Front half of a camera's ball head, 85 mm across. It frames the face and holds what lies behind it. The head tilts 15 degrees down and 75 up.

Datum: the ball's centre (x sideways, z up).
- Rear shell: meets it in the upright plane through the tilt axis. Its screws arrive at x ±17, z 29, 10 ahead.
- Ears: an 11 mm flange bears inside at radius 40.5, with a 5.5 mm square through the joint. Outside, a horn's 12.1 mm cup seats at x ±44.
- Visor: a 1.5 mm ball skin, lying inside. It must show a lens on the axis, and eyes at x ±23.4, 17 high.
- Mask: screws at (±8, 25) and (±16.5, -23.5), 23 ahead.
- Microphone: soft boot 7.8 across at z 33, with a nose 3.4 x 5.8 that shows outside.
- Neck stem: 19 x 7.8, its middle 2 behind the axis. It stops the head at 15 down.

Everything inside is fitted from behind, so the screw bosses point backward and the shell draws straight off its core. It is ABS, 2 mm thick, polished outside.

The face opening is a wedge seen from the side, 35.5 degrees above and below the axis, with a rounded end. It is about 41 mm high in the middle and shows lens and eyes. Its edge is rounded by 1.2. Four pegs inside keep the visor level.

Two bosses take the rear shell's screws, and four take the mask's. A sleeve with a 7.6 mm bore squeezes the microphone's boot, and a port lets the nose through.

At the joint a lip, 1.4 high, centres the rear shell. Each ear has half of a 12 mm boss, so the horn's cup binds both shells like a ring. Half of the square hole lies in each shell.

Below, the front end of the neck's slot meets the stem face to face at 15 degrees down.

The part in build123d (millimetres):

```python
"""Front head shell."""

import math
from build123d import *

WALL = 2
DRAFT = 1
PIN_DRAFT = 0.6
FIT = 0.1
PILOT = 1.75
BOSS = 4.4
LIP_H = 1.4  # lip between two shells
TILT_DOWN = 15
TILT_UP = 75
HEAD_R = 42.5
HEAD_IN = HEAD_R - WALL
OPENING_APEX, OPENING_ANGLE, OPENING_NOSE, OPENING_ROUND = -8.2, 35.5, 3.4, 1.2  # the face opening is a wedge, seen from the side
VISOR_PEG, VISOR_PEG_Y, VISOR_PEG_D = (33, 13.2), -18, 2.4  # four pegs keep the visor level
MIC_PORT_W, MIC_PORT_H, MIC_Z = 3.4, 5.8, 33
MIC_BOOT_D = 7.8
MIC_BACK = -16
MIC_LEAD_IN = MIC_BOOT_D + 0.5
MIC_SLEEVE_D = 10.4
MIC_SLEEVE_BORE = 7.6
HEAD_SCREWS, HEAD_JOINT = ((-17, 29), (17, 29)), -10
MASK_SCREWS = ((-8, 25), (8, 25), (-16.5, -23.5), (16.5, -23.5))
MASK_FRONT = -23
EAR_BOSS_D = 12
EAR_BOSS_X = 44
EAR_KEY = 5.5
STEM_W = 19
STEM_D = 7.8
STEM_Y = 2
STEM_CORNER = 3.7
SLOT_PLAY, STOP_PLAY = 0.7, 0.2
FRONT, REAR = -1, 1


def tan(degrees):
    return math.tan(math.radians(degrees))


X = Vector(1, 0, 0)
Y = Vector(0, 1, 0)
ACROSS = Plane.XZ  # sketches in x and z; extrudes toward the front
SIDEWAYS = Plane.YZ  # sketches in y and z; extrudes toward +x


def pin(start, way, d, length, draft=0):
    """A round boss or core pin, d across at its start, widening by the draft."""
    plane = Plane(start, z_dir=way)
    if not draft:
        return Solid.make_cylinder(d / 2, length, plane)
    return Solid.make_cone(d / 2, d / 2 + length * tan(draft), length, plane)


def blade(start, way, across, w, h, length, draft=DRAFT):
    """A rib or window, w along across and h square to it at its start, widening by the draft."""
    plane, grow = Plane(start, x_dir=across, z_dir=way), 2 * length * tan(draft)
    if not draft:
        return Solid.extrude(Face.make_rect(w, h, plane), plane.z_dir * length)
    near, far = Face.make_rect(w, h, plane), Face.make_rect(w + grow, h + grow, plane.offset(length))
    corners = [[f.outer_wire().edges()[k] @ 0 for k in range(4)] for f in (near, far)]
    sides = [Face(Wire.make_polygon([corners[0][k - 1], corners[0][k], corners[1][k], corners[1][k - 1]])) for k in range(4)]
    return Solid(Shell([near, far, *sides])).fix()


def ball(radius):
    """A sphere whose poles lie on the line of sight and whose seam runs below it."""
    return Solid.make_sphere(radius, Plane((0, 0, 0), x_dir=(0, 0, -1), z_dir=(0, 1, 0)))


def pilot(mouth, way, depth, d=PILOT):
    """The cored hole in which a tapping screw forms its thread."""
    return pin(mouth, way, d + 0.05, depth, -PIN_DRAFT)


def screw_boss(x, z, y, length):
    """A boss whose tip lies at y and whose root is toward the front."""
    return pin((x, y, z), -Y, BOSS, length, PIN_DRAFT)


def face_opening(grow=0):
    """The wedge with a round nose that opens the helmet."""
    apex = OPENING_APEX + grow / math.sin(math.radians(OPENING_ANGLE))
    with BuildPart() as wedge:
        with BuildSketch(SIDEWAYS) as side:
            Polygon((apex, 0), (apex - 50, 50 * tan(OPENING_ANGLE)), (apex - 50, -50 * tan(OPENING_ANGLE)), align=None)
            fillet(side.vertices().sort_by(Axis.X)[-1], OPENING_NOSE + grow)
        extrude(amount=50, both=True)
    return wedge.part


def neck_slot(side):
    """The room that the neck's stem sweeps through one shell; its end is the tilt stop."""
    turn = TILT_UP if side == REAR else -TILT_DOWN
    face = STEM_Y + side * (STEM_D / 2 + STOP_PLAY)
    end = [Vector(0, face, -reach).rotate(Axis.X, turn) for reach in (HEAD_R - 8, HEAD_R + 12)]
    corners = [*end, Vector(0, end[1].Y, -HEAD_R - 14), Vector(0, -side * 3, -HEAD_R - 14), Vector(0, -side * 3, end[0].Z)]
    with BuildPart() as slot:
        with BuildSketch(SIDEWAYS):
            Polygon(*[(p.Y, p.Z) for p in corners[::side]], align=None)
        extrude(amount=STEM_W, both=True)
        add(blade((0, side * 60, -30), -side * Y, X, STEM_W + 2 * SLOT_PLAY - 30 * tan(PIN_DRAFT), 80, 64, PIN_DRAFT), mode=Mode.INTERSECT)
        along = (end[1] - end[0]).normalized()
        fillet([e for e in slot.edges() if abs((e % 0.5).dot(along)) > 0.999], STEM_CORNER)
    return slot.part


def ear_keyway():
    return blade((-50, 0, 0), X, Y, EAR_KEY + FIT, EAR_KEY + FIT, 100, 0)


def head_bowl(side):
    """Half of the ball with its ear bosses; the front half carries the lip."""
    middle = HEAD_R - WALL / 2
    with BuildPart() as bowl:
        add(ball(HEAD_R))
        add(pin((-EAR_BOSS_X, 0, 0), X, EAR_BOSS_D, 2 * EAR_BOSS_X))
        chamfer(bowl.edges().filter_by(GeomType.CIRCLE).filter_by(lambda e: abs(abs(e.arc_center.X) - EAR_BOSS_X) < 0.01), 0.4)
        add(ball(HEAD_IN), mode=Mode.SUBTRACT)
        split(bisect_by=ACROSS, keep=Keep.TOP if side == FRONT else Keep.BOTTOM)
        if side == FRONT:
            add(pin((0, 0, 0), Y, 2 * (middle - FIT / 2), LIP_H) - pin((0, 0, 0), Y, 2 * HEAD_IN, LIP_H))
        else:
            add(pin((0, 0, 0), Y, 2 * middle, LIP_H + 0.2), mode=Mode.SUBTRACT)
        add([ear_keyway(), neck_slot(side)], mode=Mode.SUBTRACT)
    return bowl.part


def mic_port(play=0):
    return blade((0, MIC_BACK - 1.5, MIC_Z), -Y, X, MIC_PORT_W + 0.2 + play, MIC_PORT_H + 0.2 + play, 16, -DRAFT)


with BuildPart() as shell:
    add(head_bowl(FRONT))
    add(face_opening(), mode=Mode.SUBTRACT)
    fillet([e for e in shell.edges(Select.LAST) if abs((e @ 0.5).length - HEAD_R) < 0.01 and (e @ 0.5).Y < -9 and abs((e @ 0.5).Z) < 25], OPENING_ROUND)
    inside = [screw_boss(x, z, HEAD_JOINT, 20) for x, z in HEAD_SCREWS] + [screw_boss(x, z, MASK_FRONT, 14) for x, z in MASK_SCREWS]
    inside += [pin((x * VISOR_PEG[0], VISOR_PEG_Y, z * VISOR_PEG[1]), -Y, VISOR_PEG_D, 8, DRAFT) for x in (-1, 1) for z in (-1, 1)]
    inside.append(pin((0, MIC_BACK - 1, MIC_Z), -Y, MIC_SLEEVE_D, 18, DRAFT) - pin((0, MIC_BACK - 1, MIC_Z), -Y, MIC_SLEEVE_BORE, 18, -PIN_DRAFT))
    add([feature & ball(HEAD_R - WALL / 2) for feature in inside])
    add([mic_port(), pin((0, MIC_BACK - 1, MIC_Z), -Y, MIC_LEAD_IN, 1, -25)], mode=Mode.SUBTRACT)  # the port, and the sleeve's lead-in
    add(pin((0, MIC_BACK - 1, MIC_Z), Y, MIC_LEAD_IN, 2, DRAFT), mode=Mode.SUBTRACT)  # which runs out of the crown toward the core
    add([pilot((x, HEAD_JOINT, z), -Y, 10.5) for x, z in HEAD_SCREWS], mode=Mode.SUBTRACT)
    add([pilot((x, MASK_FRONT, z), -Y, 5.8) for x, z in MASK_SCREWS], mode=Mode.SUBTRACT)

result = shell.part
```
